- Links twelve stator coils, four in series for each of three phases, and forms their star point. Drives on up to 480 V mains, 1.2 A continuous, 3.6 A peak.
- Datum: motor axis; first coil on +x.
- Each coil has two 1 mm pins, 27.4 mm out and 2.6 mm to each side of its centre line, repeated every 30°. All 24 enter together and are soldered.
- The board rests on posts 6 mm wide, 36 mm from the axis.
- Three leads of 0.5 mm² leave rearward at -30°, 35.3 mm out and 4.7 mm apart.
- Housing bore round it: 76 mm, with a channel at -30°, 13.3 mm wide and 40 mm deep from the axis.
- A 44 mm mandrel passes through the middle while resin is poured round the board.
- 20,000 a year.

Twenty-four joints and three leads in a ring would be slow to wire by hand, so a four-layer FR4 board makes the links: one layer for each phase and one for the star point.

The ring is 74 mm outside, which reaches over the posts and stays 1 mm off the housing. Its 46 mm bore clears the mandrel by 1 mm all round and leaves 3.9 mm of board inside the pin holes. These are 1.3 mm for 1 mm pins, so that all 24 find their way in despite the spread of twelve separate coils.

The leads lie too close to the rim for a plain ring. A tab 13 mm wide carries their 1.2 mm holes and reaches 39 mm from the axis. It runs in the housing's channel with 0.15 mm at each side, and so sets the angle of the whole stator. Thickness is 1.6 mm.

The middle lead's hole lies over the post at -30°: it reaches from 34.7 to 35.9 mm out, and the post from 35.1 to 36.1 mm. A joint that stands 1 mm proud there would hold the board off its posts by as much, and the pins come through by only 1.1 mm. This lead is therefore soldered from the rear, and its end and solder are cut flush with the front face, before the board goes onto the pins.

The part in CadQuery (millimetres):

```python
"""Connection board."""

from math import cos, radians, sin
import cadquery as cq

TEETH = 12
PIN_AT = (27.4, 2.6)
BOARD_D, BOARD_BORE, BOARD_T = 74, 46, 1.6
BOARD_TAB = (39, 13)            # reach and width; it runs in the phase leads' channel and clocks the stator
PIN_HOLE, PHASE_HOLE, PHASE_PAD_PITCH = 1.3, 1.2, 4.7
BRAKE_D = 66
PHASE_ANGLE = -30
DUCT_X, DUCT_WALL = BRAKE_D / 2 + 0.5, 0.9


def polar(r, angle):
    return r * cos(radians(angle)), r * sin(radians(angle))


def turned(points, angle):
    c, s = polar(1, angle)
    return [(x * c - y * s, x * s + y * c) for x, y in points]


TOOTH_ANGLES = [k * 360 / TEETH for k in range(TEETH)]
PINS = [(PIN_AT[0], -PIN_AT[1]), PIN_AT]
PIN_PADS = [turned(PINS, angle) for angle in TOOTH_ANGLES]
DUCT_LEAD_X = DUCT_X + DUCT_WALL + 0.9
PHASE_PADS = turned([(DUCT_LEAD_X, k * PHASE_PAD_PITCH) for k in (-1, 0, 1)], PHASE_ANGLE)     # the middle one lies over a post: its joint is cut flush with the front face


tab = cq.Workplane("XY").box(*BOARD_TAB, BOARD_T, centered=(False, True, False))

board = (
    cq.Workplane("XY")
    .circle(BOARD_D / 2)
    .extrude(BOARD_T)
    .union(tab)
    .edges("|Z")
    .fillet(1)
    .rotate((0, 0, 0), (0, 0, 1), PHASE_ANGLE)
)

# bore, pin holes and phase holes
holes = (
    cq.Workplane("XY")
    .circle(BOARD_BORE / 2)
    .pushPoints([p for pair in PIN_PADS for p in pair])
    .circle(PIN_HOLE / 2)
    .pushPoints(PHASE_PADS)
    .circle(PHASE_HOLE / 2)
)
board = (
    board
    .cut(cq.Workplane("XY").circle(BOARD_BORE / 2).extrude(BOARD_T))
    .cut(
        cq.Workplane("XY")
        .pushPoints([p for pair in PIN_PADS for p in pair])
        .circle(PIN_HOLE / 2)
        .extrude(BOARD_T)
    )
    .cut(cq.Workplane("XY").pushPoints(PHASE_PADS).circle(PHASE_HOLE / 2).extrude(BOARD_T))
)

result = board
```
